Each robot wrist has two short cross shafts of 25 mm with a bevel gear at one end and a spur gear at the other. This part holds one such shaft in its housing. With the bevel apex as zero, the housing has a 60 mm bore that ends in a flat face at 66 mm, and the spur gear begins at 130 mm. The shaft runs in two 25 × 47 × 12 ball bearings, at 46 to 58 and 116 to 128 mm. On one of the two places a 65 × 90 × 13 bearing also sits round the part at 83 to 96 mm and carries up to 15 kN, if it alone resists the tipping of the hand and its load, and the lip of a 65 × 90 × 10 oil seal, which sits in the hand at 72 to 82 mm, rubs on the part as the hand swings; on the other the surrounding bore is 66 mm. The bevel gear loads the near bearing with about 3.2 kN at the peak. The same part must serve both places, 2,000 a year.

The sleeve lets shaft, bearings and gear be built as a cartridge on the bench. I turn it from 42CrMo4 bar, with both bearing seats bored in line.

The rear 20 mm is 60.05 mm wide and presses into the 60 mm bore. From 66 mm on the outside is 65.01 mm. That step meets the housing's face and sets the depth, and the same diameter is the seat for the supporting bearing. It also clears the 66 mm bore at the other place, so one part does for both.

The oil seal runs on this diameter too, and a turned surface would let oil creep out along its spiral, so I have it plunge-ground from 66 to 83 mm, to Ra 0.2 to 0.8 µm. All 2,000 get this track, as one part serves both places. The step's edge is sharp and 2.5 mm high, and would cut the lip if it were pushed through the seal. A full lead-in there would eat up the face that sets the depth, so the seal goes on from the free end. The cartridge is first pressed home through the hand, which has no seal in it yet. Then the seal slides over a fitting cone on the sleeve's end, and a tube pushes it to its place at 72 mm. The supporting bearing follows, with a tube on both its rings. If the seal came in on the cartridge, only that bearing could push it, and it would stop 1 mm short.

Inside, a 41 mm bore between the seats leaves 3 mm shoulders for the outer rings. The seat inside the press fit is bored to 47.03 mm, because it closes by about 0.03 mm when pressed in; the free one is 47 mm.

Bending is slight: 15 kN × 23.5 mm = 353 N m at the step, or 21 MPa.

The model, in FreeCAD:

```python
"""Bearing sleeve."""

import FreeCAD as App
import Part
from FreeCAD import Vector

LEAD = 0.8      # chamfer on the outside, at both ends
PRESS = 0.05    # on the shaft of a press fit
JOURNAL = 0.01  # on a shaft under a bearing


def turned(profile):
    """Revolves a half section of (radius, height) points about the z axis."""
    points = [Vector(r, 0, z) for r, z in profile]
    half = Part.Face(Part.makePolygon(points + points[:1]))
    return half.revolve(Vector(0, 0, 0), Vector(0, 0, 1), 360)


def stepped(start, steps, edge=0.5):
    """One side of a half section from (diameter, end) steps; the corners at both ends are broken (a negative edge, in a bore)."""
    points, at = [], start
    for d, end in steps:
        points += [(d / 2, at), (d / 2, end)]
        at = end
    (r0, z0), (r1, z1) = points[0], points[-1]
    return [(r0 - edge, z0), (r0, z0 + abs(edge)), *points[1:-1], (r1, z1 - abs(edge)), (r1 - edge, z1)]


SHAFT_BEARING = (25, 47, 12)      # 6005
HEAD_HALF = 66
HUB_BEARING = (65, 90, 13)
CHEEK_Y = -128
SLEEVE_D, SLEEVE_END = 60, 46
SLEEVE_SEAT = SHAFT_BEARING[1] + 0.03  # it closes by as much when the sleeve is pressed in
# The oil seal's track, from 66 to 83 on the outside, is plunge-ground to Ra 0.2 to 0.8 µm; the seal goes on from the free end, at 128.
SLEEVE_SECTION = stepped(SLEEVE_END, [(SLEEVE_D + PRESS, HEAD_HALF), (HUB_BEARING[0] + JOURNAL, -CHEEK_Y)], LEAD) + stepped(
    SLEEVE_END, [(SLEEVE_SEAT, SLEEVE_END + SHAFT_BEARING[2]), (41, -CHEEK_Y - SHAFT_BEARING[2]), (SHAFT_BEARING[1], -CHEEK_Y)], -0.5)[::-1]


def make_bearing_sleeve():
    return turned(SLEEVE_SECTION)


result = make_bearing_sleeve()
Part.show(result)
```
